Upper arm's first member, from the robot's axis to an elbow 300 away, with belt drive inside. Origin: axis and underside; angles from the elbow line.

- Seat below: M5 threads at radius 60, at 0, 62, 124, 194, 244 and 298°; Ø5 dowels, 4 high, at radius 68, at 51 and 231°.
- Ø28 shaft head, top at 12; its pulley is Ø75.5.
- Elbow: post with Ø16 spigot, foot Ø48 at height 6, six M4 on Ø38; pulley Ø83.4.
- Belt 9 wide, from height 8.
- Ø60 tensioning roller, 3.5 off its pivot at (171.5, 27.3).
- Ø5 stop dowel at (273.5, −12.9).
- A 2.5 lid on top. The other forearm sweeps past at height 30.

The extended arm, about 6 kg at 0.6 m, bends the root with 35 N m; sag matters most. Vacuum, 80 °C. 300 a year.

Sag decides this part, so it is a tray, hollowed only where the drive runs. It is milled from stress-relieved 6061-T6 plate, light and stable after deep pocketing.

Each belt strand runs in a channel 16 wide, and the metal between them stays at full height. Rooms of radius 44 clear the elbow pulley's flange by 2.3. The roller sweeps 33.5 round its pivot, in a room of 34.5. At the elbow, an outer radius of 52 leaves a wall of 8.

The tray is 24.5 high. With its lid it reaches 27, which is 3 below the passing forearm. The floor is 6 thick.

The six M5 heads sit deep, on the 6 mm floor level, so short screws do and the lid covers them. One dowel enters a round hole, the other a 5 x 6 slot that points at the first. The slot fixes the heading and forgives ±0.5 in their distance. Both are vented upward, so they trap no air.

The model, in CadQuery:

```python
"""Upper link."""

import math
import cadquery as cq

LINK, HAND = 300, 540  # centre to elbow and elbow to wrist; wrist to wafer centre
BRANCH = 124  # degrees from this link to the lower link
REACH = (220, 1050)
FOLD = (45, -120.5)  # from a link's heading to its hand's
LEAD_IN = 0.5
DOWEL_D = 5
DOWEL_OUT = 4.5
VENT_D = 2
DOWEL_SLOT = 6  # the second dowel of a pair stands in a slot so long, which points at the first
PITCH = {2.5: 0.45, 3: 0.5, 4: 0.7, 5: 0.8, 6: 1, 8: 1.25, 16: 2}
CLEAR = {2.5: 2.9, 3: 3.4, 4: 4.5, 5: 5.5, 6: 6.6, 8: 9}
COUNTERBORE = {3: 6.5, 4: 8, 5: 10, 6: 11, 8: 15}


def polar(radius, angle, x=0, y=0):
    return x + radius * math.cos(math.radians(angle)), y + radius * math.sin(math.radians(angle))


def circle(diameter, count, start=0, x=0, y=0):
    """Points evenly spaced on a bolt circle."""
    return [polar(diameter / 2, start + 360 * k / count, x, y) for k in range(count)]


def pairs(*points):
    """Each point and its mirror image in the X axis."""
    return [(x, side * y) for x, y in points for side in (1, -1)]


LINK_T = 27
LID_T = 2.5
LINK_SHAPE = ((0, 74), (225, 68), (LINK, 52))  # place and radius of the rounds that the outline wraps
LINK_ROOMS, LINK_FLOOR = (44, 44), 6  # radii of the rooms for the near and the far pulley
CHANNEL_W, ROLLER_ROOM, RIB_CORNER = 16, 34.5, 3  # each strand runs in a channel, and all else is left solid against sag
RIB_SCREW = (84, 0)
LINK_RIM, ELBOW_LID_SCREWS = pairs((125, 66), (145, 66), (225, 63), (236, 63)), pairs(polar(48, 45, LINK))
LINK_LID_SCREWS = ([RIB_SCREW, (45, 67), *LINK_RIM], [(-70, 0), *pairs(polar(70, 100)), *LINK_RIM])
BRANCH_BOLTS, BRANCH_DOWELS = (60, (0, 70, 120, 174, -BRANCH, 298)), (68, (107, 287))  # radius and angles on the lower link, one screw in each rib
SHAFT_HOLES = (50, 32)
BELT_BACK = 1.7
LINK_IDLER = (175, 27.3)
ROLLER_D = 60
ECCENTRIC = 3.5
POST_SPIGOT = 16
POST_BOLTS = circle(38, 6)
ELBOW_RANGE = [2 * math.degrees(math.acos((reach - HAND) / (2 * LINK))) for reach in REACH]  # from link to forearm, folded and stretched
BUMPER_R = 29.5
BUMPERS = [polar(BUMPER_R, math.copysign(sum(ELBOW_RANGE) / 2, fold), LINK) for fold in FOLD]


def wrap(wheels, z=0):
    """The outline of a band led anticlockwise round wheels (x, y, radius); a negative radius presses from outside."""
    leave = []
    for (x0, y0, r0), (x1, y1, r1) in zip(wheels, wheels[1:] + wheels[:1]):
        leave.append(math.degrees(math.atan2(y1 - y0, x1 - x0) - math.acos((r0 - r1) / math.hypot(x1 - x0, y1 - y0))))
    x, y, r = wheels[0]
    band = cq.Workplane("XY", origin=(0, 0, z)).moveTo(*polar(r, leave[-1], x, y))
    for k, (x, y, r) in enumerate(wheels):
        turn = (leave[k] - leave[k - 1]) % 360 - 360 * (r < 0)
        middle, end = [polar(r, leave[k - 1] + turn * part, x, y) for part in (0.5, 1)]
        x1, y1, r1 = wheels[(k + 1) % len(wheels)]
        band = band.threePointArc(middle, end).lineTo(*polar(r1, leave[k], x1, y1))
    return band.close()


def belt_line(grow):
    """A line round the two pulleys and past the roller on the belt's back."""
    near, far = [radius - CHANNEL_W / 2 for radius in LINK_ROOMS]
    return wrap([(0, 0, near + grow), (LINK, 0, far + grow), (*LINK_IDLER, grow - BELT_BACK - ROLLER_D / 2)], LINK_FLOOR)


def room(place, radius, turn):
    """A round room, its seam turned out of the way of the walls."""
    return cq.Workplane("XY", origin=(*place, LINK_FLOOR)).transformed(rotate=(0, 0, turn)).circle(radius).extrude(LINK_T)


def horns(body, wheels):
    """The upright edges that lie on the rounds."""
    return body.edges("|Z").filter(
        lambda e: any(abs(math.dist((e.Center().x, e.Center().y), place) - radius) < 0.001 for place, radius in wheels)
    )


def branch_points(pattern, k):
    radius, angles = pattern
    return [polar(radius, angle + k * BRANCH) for angle in angles]


top, dowels = LINK_T - LID_T, branch_points(BRANCH_DOWELS, 1)
pivot = (LINK_IDLER[0] - ECCENTRIC, LINK_IDLER[1])
pulleys = list(zip([(0, 0), (LINK, 0)], LINK_ROOMS))

# rooms for the pulleys and the tensioner, and channels for the belt, milled from above
rib = belt_line(-CHANNEL_W / 2).extrude(LINK_T)
for place, radius in pulleys:
    rib = rib.cut(room(place, radius, 90))
rib = horns(rib, pulleys).fillet(RIB_CORNER)

hollow = belt_line(CHANNEL_W / 2).extrude(LINK_T).union(room(pivot, ROLLER_ROOM, -90))
hollow = horns(hollow, [(pivot, ROLLER_ROOM)]).fillet(RIB_CORNER).cut(rib)

# straight flanks between rounds that lie along X
part = wrap([(x, 0, r) for x, r in LINK_SHAPE + LINK_SHAPE[-2:0:-1]]).extrude(top).cut(hollow)

# shaft, bumper and post, from the floor
part = (
    part.copyWorkplane(cq.Workplane("XY", origin=(0, 0, LINK_FLOOR)))
    .pushPoints([(0, 0)])
    .hole(SHAFT_HOLES[1], LINK_FLOOR)
    .pushPoints([BUMPERS[1]])
    .hole(DOWEL_D, LINK_FLOOR)
    .pushPoints([(LINK, 0)])
    .cskHole(POST_SPIGOT, POST_SPIGOT + 2 * LEAD_IN, 90, LINK_FLOOR)
)

# countersunk screws of the tensioner and the post, from below, where Y is reversed
part = (
    part.copyWorkplane(cq.Workplane(cq.Plane((0, 0, 0), (1, 0, 0), (0, 0, -1))))
    .pushPoints([(x, -y) for x, y in [pivot, *[(LINK + x, y) for x, y in POST_BOLTS]]])
    .cskHole(CLEAR[4], 2.24 * 4, 90, LINK_FLOOR)
)

# screws to the lower link, and blind tapped holes for the lids, drilled three pitches deeper than the thread
lid_screws = LINK_LID_SCREWS[1] + ELBOW_LID_SCREWS
part = (
    part.copyWorkplane(cq.Workplane("XY", origin=(0, 0, top)))
    .pushPoints(branch_points(BRANCH_BOLTS, 1))
    .cboreHole(CLEAR[5], COUNTERBORE[5], top - LINK_FLOOR, top)
    .pushPoints(lid_screws)
    .hole(2.5, 6.5)
    .pushPoints(lid_screws)
    .hole(2.5 - PITCH[2.5], 6.5 + 3 * PITCH[2.5])
    # open to the far face so that the dowel holes trap no air
    .pushPoints(dowels)
    .hole(VENT_D, top)
)

# the first dowel's hole, reamed short of its pilot
pilot = DOWEL_D - 0.2
dowel_hole = (
    cq.Workplane("XZ")
    .polyline([
        (0, 0),
        (DOWEL_D / 2, 0),
        (DOWEL_D / 2, DOWEL_OUT),
        (pilot / 2, DOWEL_OUT),
        (pilot / 2, DOWEL_OUT + 0.5),
        (0, DOWEL_OUT + 0.5 + pilot / 2 * math.tan(math.radians(20))),
    ])
    .close()
    .revolve(360, (0, 0, 0), (0, 1, 0))
    .translate((*dowels[0], 0))
)

# the second dowel's slot: its flanks set the heading, and its length takes up the error in the dowels' distance
(x0, y0), (x1, y1) = dowels
dowel_slot = (
    cq.Workplane("XY")
    .pushPoints([dowels[1]])
    .slot2D(DOWEL_SLOT, DOWEL_D, math.degrees(math.atan2(y1 - y0, x1 - x0)))
    .extrude(DOWEL_OUT)
)

result = part.cut(dowel_hole).cut(dowel_slot)
```
